- **Purpose:** set the preload of the two ball bearings in a wafer robot's wrist, so that the fork has no play.
- **Bearings:** two 6804 (20 x 32 x 7 mm) on one spindle of 20 mm. An aluminium spacer, 12 mm long and 28 mm in bore, keeps their outer rings apart.
- **Place:** between the inner rings, whose faces reach from 20 to 23.8 mm in diameter. It turns with them and must not touch the outer rings or their spacer.
- **Preload:** about 100 N. Bearings and spacer vary by more than the few micrometres that decide it, so each pair is matched by hand.
- **Load:** four M3 screws clamp the stack of inner rings. Take 1.5 kN each, 6 kN in all.
- **Surroundings:** clean, dry air at 20 to 30 °C.
- **Quantity:** 40 a year.

Preload comes from a difference in length. If the sleeve is a little shorter than the outer spacer, the screws draw the inner rings together and take up the play.

- **Length 12:** it starts equal to the spacer. The fitter laps an end face until the pair drags as it does under 100 N.
- **Process:** turned and bored from bar, then faced. It stays bare, since lapping would remove a coating from the face that matters.
- **Outside 23.5:** it bears on nearly the full face of the inner rings and stays 2.25 clear of the outer spacer.
- **Bore 20.1:** it slides over the 20 spindle, and the bearings alone do the centring.
- **Material:** 7075 aluminium. The ring's area is π/4 x (23.5² - 20.1²) = 116 mm², so 6 kN gives 52 MPa, far below its yield. It also grows with heat like the aluminium spacer. A steel sleeve would shift the preload with temperature.

The part in CadQuery (millimetres):

```python
"""Wrist sleeve."""

import cadquery as cq

LINK_H = 41
ARM_BEARING, BEARING_SHOULDERS, WRIST_BEARING_Z = (20, 32, 7), (23.5, 28), 15  # 6804


def preload_sleeve(length):
    """Between the inner rings of a pair, where it takes the screws' force. It is lapped at fitting until the pair drags as under 100 N of preload."""
    return (
        cq.Workplane("XY")
        .circle(BEARING_SHOULDERS[0] / 2)
        .circle((ARM_BEARING[0] + 0.1) / 2)
        .extrude(length)
    )


# Sets the wrist's preload
result = preload_sleeve(LINK_H - WRIST_BEARING_Z - 2 * ARM_BEARING[2])
```
